Please design the pipe that carries water away from a pool cleaner's pulsing valve. The water in it must run on when the valve shuts: at least 0.4 N·s of momentum at 6.4 m³/h.

Heights are from the top of a 2.5 mm locating wall, positive toward the hose. The wall has a 24.9 mm bore, four slots 6 mm wide out to 19.5 mm radius, and between them four recesses 5.4 mm wide, 0.8 mm deep, out to 17 mm radius. A washer covers them from +2.5 mm. Below, a soft collar of 23.6 mm bore grips the pipe; its end face is at −7 mm, its inner groove at −19.5 mm and the lower end of its bore at −23 mm. Around the upper part turns an outer pipe, 29 mm inside at +7 mm, 26.2 mm at +156 mm and wider again to +305 mm. Suction must pass between the pipes to the slots. A shut valve puts 23 N along the pipe. Chlorinated water, no sun; 50,000 a year.

Momentum is ρQL, so 0.4 N·s at 1.78 litres a second needs 225 mm. I make the pipe 248 mm long, which gives 0.44 N·s.

ABS is stiff enough and sees no sun. A tapered core enters from each end, so the bore narrows from 22 mm to 19.7 mm at mid-length. The outside is waisted too, which keeps 1.4 mm between the centred pipes for the suction. Four pips centre the pipe at the outer pipe's narrowest place, with 0.25 mm of play.

Four tabs, 5 mm wide and 3.1 mm thick, pass the slots and turn into the recesses. The 23 N shear them at 23 / (4 × 5 × 3.1) = 0.4 MPa. Their tops end 0.2 mm below the washer, so they cannot climb out. A shoulder under the wall leaves 0.9 mm, just enough to lift them out of the 0.8 mm recesses on purpose.

The lower end is 24.4 mm across, with a 0.35 mm bead for the soft collar.

CAD program (OpenSCAD, mm):

```openscad
// Inner pipe. It is waisted like its bore, which leaves a way between the two pipes for the hose's suction to the locating wall's slots.
//
// z = 0 is the pipe's lower end, 23 mm below the top of the locating wall, and z points toward the hose. In stations (*_S) the wall's top is at 170.

$fn = 96;

DRAFT = 0.6;
SLOPE = tan(DRAFT);
PLAY = 0.25;
BODY_END_S = 170;
DIA_S = 33;
DIA_L = 130;
DIA_END = 114;
INNER_R = 12.2;
INNER_WALL = 1.2;
INNER_S = DIA_S + DIA_END;
INNER_END_S = 395;
INNER_BEAD_S = 150.5;
INNER_BEAD = 0.35;
INNER_WAIST_S = (INNER_S + INNER_END_S) / 2;
INNER_WAIST_R = INNER_R - INNER_WALL - (INNER_WAIST_S - INNER_S) * SLOPE * 0.9;
LUGS = 4;
LUG_W = 5;
LUG_R = 16.5;
LUG_T = 3.1;
RECESS = 0.8;
LOCATOR_T = 2.5;
WASHER_S = BODY_END_S + LOCATOR_T;
WASHER_T = 3;
WASHER_LAND = 1;
PIPE_R = 16;
PIPE_WALL = 1.5;
PIPE_END_S = 475;
PIPE_S = WASHER_S + WASHER_T + WASHER_LAND;
PIPE_WAIST_S = (PIPE_S + PIPE_END_S) / 2;
PIPE_WAIST_R = PIPE_R - PIPE_WALL - (PIPE_WAIST_S - PIPE_S) * SLOPE * 0.9;

end_r = INNER_R - INNER_WALL;
stop = DIA_S + DIA_L;
lug_s = BODY_END_S - RECESS;
shoulder = lug_s - LOCATOR_T - 0.1;  // it lets the tabs rise just clear of their recesses

// A section to revolve about z, from [radius, station] corners.
module half_section() {
    polygon([
        [end_r, INNER_S],
        [INNER_R - 0.3, INNER_S],
        [INNER_R, INNER_S + 0.6],
        [INNER_R, INNER_BEAD_S - 1.9],
        [INNER_R + INNER_BEAD, INNER_BEAD_S - 0.4],
        [INNER_R + INNER_BEAD, INNER_BEAD_S + 0.4],
        [INNER_R, INNER_BEAD_S + 1],
        [INNER_R, stop],
        [INNER_R + 1.6, stop + 0.2],
        [INNER_R + 1.6, shoulder - 0.1],
        [INNER_R, shoulder],
        [INNER_R, PIPE_S],
        [INNER_WAIST_R + INNER_WALL + 0.2, INNER_WAIST_S],
        [INNER_R, INNER_END_S - 0.6],
        [INNER_R - 0.3, INNER_END_S],
        [end_r, INNER_END_S],
        [INNER_WAIST_R, INNER_WAIST_S]
    ]);
}

// station INNER_S comes to z = 0
translate([0, 0, -INNER_S])
union() {
    rotate_extrude() half_section();

    // bayonet tabs, and pips that centre it in the outer pipe
    for (i = [0 : LUGS - 1])
        rotate([0, 0, i * 360 / LUGS]) {
            translate([INNER_R - 0.8, -LUG_W / 2, lug_s])
                cube([LUG_R - INNER_R + 0.8, LUG_W, LUG_T]);
            translate([end_r, -1, PIPE_WAIST_S - 4])
                cube([PIPE_WAIST_R - PLAY - end_r, 2, 8]);
        }
}
```
